This part closes the bottom of a car charger's sheet-steel column and holds the column down on a flat plinth. The column is 237 × 117 mm inside, and from its axis four M10 bolts stand at 190 × 84 mm, the feed cable's coupling, 48 mm across, is in the centre, an M16 data gland is 58 mm to the right and an M12 vent 53 mm to the left, these last two reaching down into a plinth opening of 144 × 70 mm. A person falling against the post from front or rear gives 522 N·m here, outdoors at IP54, and 2,000 posts are built a year.

The column's pull enters at the walls and leaves at the bolts, so the plate bends between them. Tilting over its front edge, the far bolts have a lever of 58.5 + 42 = 100 mm and take 522 / 0.1 = 5.2 kN together. They lie 16.5 mm from the wall. Across the 215 mm that the two bolt holes leave, 4 mm gives 5,200 × 16.5 / (215 × 4² / 6) = 150 MPa. S235 stands that, while 3 mm would reach 266 and yield. The real spread of the load is to be tested.

The plate is laser-cut to fill the column, 237 × 117. A 2 mm chamfer is milled round its lower edge: the weld lies in that groove and is dressed flush, so the column stands flat, and the seam shuts out water all round.

The bolt holes are 11 mm. Those for coupling, gland and vent are 0.3 mm over size. Powder coating follows the welding.

The model, in OpenSCAD:

```openscad
// Foot plate. Its lower edge is chamfered for a weld all round, which is dressed flush.

$fn = 96;

T = 1.5;  // sheet of the enclosure
CLEAR_M10 = 11;
PLATE_T = 4;
BOLT_PITCH = [190, 84];  // close to the column's corners, which carry its bending
WIDTH = 240;
EDGE_R = 6;
DEPTH = 120;
FEED_X = 0;  // in the foot plate
DATA_X = 58;
BREATHER_X = -53;
COUPLING_D = 48;
FOOT_PLATE = [WIDTH - 2 * T, DEPTH - 2 * T];
WELD_CHAMFER = 2;
GLAND_PLAY = 0.3;
eps = 0.01;

// The four corners of a hole pattern about the origin.
module grid(pitch) {
    for (j = [-1, 1], i = [-1, 1])
        translate([i * pitch.x / 2, j * pitch.y / 2])
            children();
}

// The plate without its holes, chamfered round the lower edge.
module blank() {
    hull()
        grid([FOOT_PLATE.x - 2 * EDGE_R, FOOT_PLATE.y - 2 * EDGE_R]) {
            cylinder(h = WELD_CHAMFER, r1 = EDGE_R - WELD_CHAMFER, r2 = EDGE_R);
            translate([0, 0, WELD_CHAMFER])
                cylinder(h = PLATE_T - WELD_CHAMFER, r = EDGE_R);
        }
}

module holes() {
    grid(BOLT_PITCH)
        circle(d = CLEAR_M10);
    for (hole = [[FEED_X, COUPLING_D], [DATA_X, 16], [BREATHER_X, 12]])
        translate([hole[0], 0])
            circle(d = hole[1] + GLAND_PLAY);
}

difference() {
    blank();
    translate([0, 0, -eps])
        linear_extrude(PLATE_T + 2 * eps)
            holes();
}
```
